We need the barrel of a double-acting air cylinder. A 50 mm piston with a rubber seal and an acetal guide ring runs in it at up to 500 mm/s, on air without oil.

Datum is the barrel's front end; its rear end is at 136.7 mm. A cover screws into each end with a male M52 x 1 spigot that reaches 9 mm in at the front and 8.7 mm at the rear. Behind each cover's shoulder come a 52.9 mm land, then a 49 x 2 O-ring in a groove of 49.8 mm root that ends 3.7 mm in, then the thread. A shim of 0.15 to 0.45 mm, drawn at 0.3 mm, lies between the barrel's rear end and its cover's shoulder and sets that cover's angle. For this, each thread in the barrel must be timed to its end face within 0.03 mm.

Switches outside must sense a magnet in the piston. Their fittings leave a clear circle of 58.4 mm. Working pressure is 1.0 MPa, proof pressure 1.5 MPa, and the end thrust at proof is 3.3 kN. Weld spatter lands on the outside. Yearly need: 4,000.

The switches rule out plain steel, which would screen the magnet. Aluminium 6063-T6 comes as drawn tube close to size, so only the bore and ends need turning.

At 58 mm outside the wall is 4 mm, and proof pressure gives 1.5 × 50 / 8 = 9.4 MPa. The thinnest wall under pressure is at the O-ring seats, 53 mm across: 1.5 × 53 / 5 = 16 MPa.

Each mouth opens to 54.2 mm and narrows to 53 mm over 1 mm, which leads the O-ring in. The thread runs from 3.5 to 9.5 mm. The program draws it without its helix, so the shop drawing must give its timing. A cone then leads down to the bore by 11 mm, so the piston's seal doesn't catch on an edge as the tube goes over it.

The bore is honed for the seal and hard anodised, because dry air gives no oil film against wear.

CAD program (build123d, mm):

```python
"""Tube, along X. Its front end, the brief's datum, is at x = 22."""

from build123d import *

BORE = 50
TUBE_D, TUBE_FRONT, HEAD_SHOULDER = 58, 22, 159
SPIGOT_D = 52
SPIGOT_PITCH = 1
GASKET_LAND_L = 1
TUBE_MOUTH_D, GASKET_SEAT_D, GASKET_SEAT_L, TUBE_THREAD_END, TUBE_LEAD_END = 54.2, 53, 3.5, 9.5, 11
SHIM = 0.3
TUBE_REAR = HEAD_SHOULDER - SHIM


def outline(points, plane=Plane.XY):
    """A closed polygon; a third number rounds that corner."""
    if sum(a[0] * b[1] - b[0] * a[1] for a, b in zip(points, [*points[1:], points[0]])) < 0:
        points = points[::-1]
    with BuildSketch(plane) as sketch:
        Polygon(*[p[:2] for p in points], align=None)
        for u, v, radius in (p for p in points if len(p) == 3):
            fillet(sketch.vertices().sort_by_distance((u, v, 0))[0], radius)
    return sketch.sketch


def about_x(stations):
    """The half section through stations (x, diameter), to be revolved about X."""
    return outline([(x, d / 2, *radius) for x, d, *radius in stations])


TUBE_MOUTH = [(0, TUBE_MOUTH_D), (GASKET_LAND_L, GASKET_SEAT_D), (GASKET_SEAT_L, GASKET_SEAT_D), (GASKET_SEAT_L, SPIGOT_D), (TUBE_THREAD_END, SPIGOT_D),
              (TUBE_THREAD_END, SPIGOT_D - SPIGOT_PITCH), (TUBE_LEAD_END, BORE)]

end = [(0.3, TUBE_D), (0, TUBE_D - 0.6), *TUBE_MOUTH]
with BuildPart() as tube:
    revolve(about_x([*[(TUBE_FRONT + s, d) for s, d in end], *[(TUBE_REAR - s, d) for s, d in reversed(end)]]), Axis.X)

result = tube.part
```
